- Frames the twin headlamp on a drone's nose and spreads the pull of its screws on the plastic wall.
- Wall: flat, 3 mm thick. Around the lamp's middle it offers 70 mm to each side and 22 mm up and down.
- The lamp sits behind the wall. Two round lenses, 13 mm across, come through it 28 mm left and right of the middle and end 5 mm outside it.
- The lamp has M3 threads, 8 mm deep, 44 mm left and right of the middle.
- The lenses must not be shaded, nor collect mud.
- Sun, rain and stones from the rotors' wash.
- 120 a year.

At 120 a year a flat plate is enough, cut by laser from black acetal sheet: no tool, no paint, and no rust at the cut edges.

The lenses end 5 mm outside the wall. A 4 mm sheet leaves them 1 mm proud, so they aren't shaded and no pocket forms in front of them for mud. The lens holes are 13.6 mm wide, 0.3 mm clear all round.

The screws pass 3.4 mm holes, the bezel and the wall, and pull the lamp forward against the inside. The plate is 106 x 36 mm with 6 mm corners. That leaves 9 mm beyond each screw's centre and stays within the flat part of the wall.

The part in build123d (millimetres):

```python
"""Headlamp bezel."""

from build123d import *

HEADLAMP_X = 28
HEADLAMP_SCREW = 44
BROW = 4
CLEAR = {3: 3.4, 4: 4.5, 5: 5.5, 6: 6.6, 8: 8.5}
UP = (Align.CENTER, Align.CENTER, Align.MIN)
CUT = Mode.SUBTRACT
X = Vector(1, 0, 0)
Z = Vector(0, 0, 1)


def facing(point, out):
    """A place at the point, its z along the given direction."""
    return Plane(point, z_dir=out).location


def rod(point, along, d, length, mode=Mode.ADD):
    with Locations(facing(point, along)):
        Cylinder(d / 2, length, align=UP, mode=mode)


def bore(point, along, d, length):
    rod(point, along, d, length, CUT)


def slab(sketch, start, end, plane=Plane.XY, mode=Mode.ADD):
    extrude(plane.offset(start) * sketch, end - start, dir=plane.z_dir, mode=mode)


def oblong(xs, ys, r):
    with BuildSketch() as s:
        with Locations((sum(xs) / 2, sum(ys) / 2)):
            RectangleRounded(abs(xs[1] - xs[0]), abs(ys[1] - ys[0]), r)
    return s.sketch


HEADLAMP_HOLES = [(s * x, d) for s in (1, -1) for x, d in ((HEADLAMP_X, 13.6), (HEADLAMP_SCREW, CLEAR[3]))]

with BuildPart() as p:
    slab(oblong((-53, 53), (-18, 18), 6), 0, BROW)
    for x, d in HEADLAMP_HOLES:
        bore(x * X, Z, d, BROW)

result = p.part
```
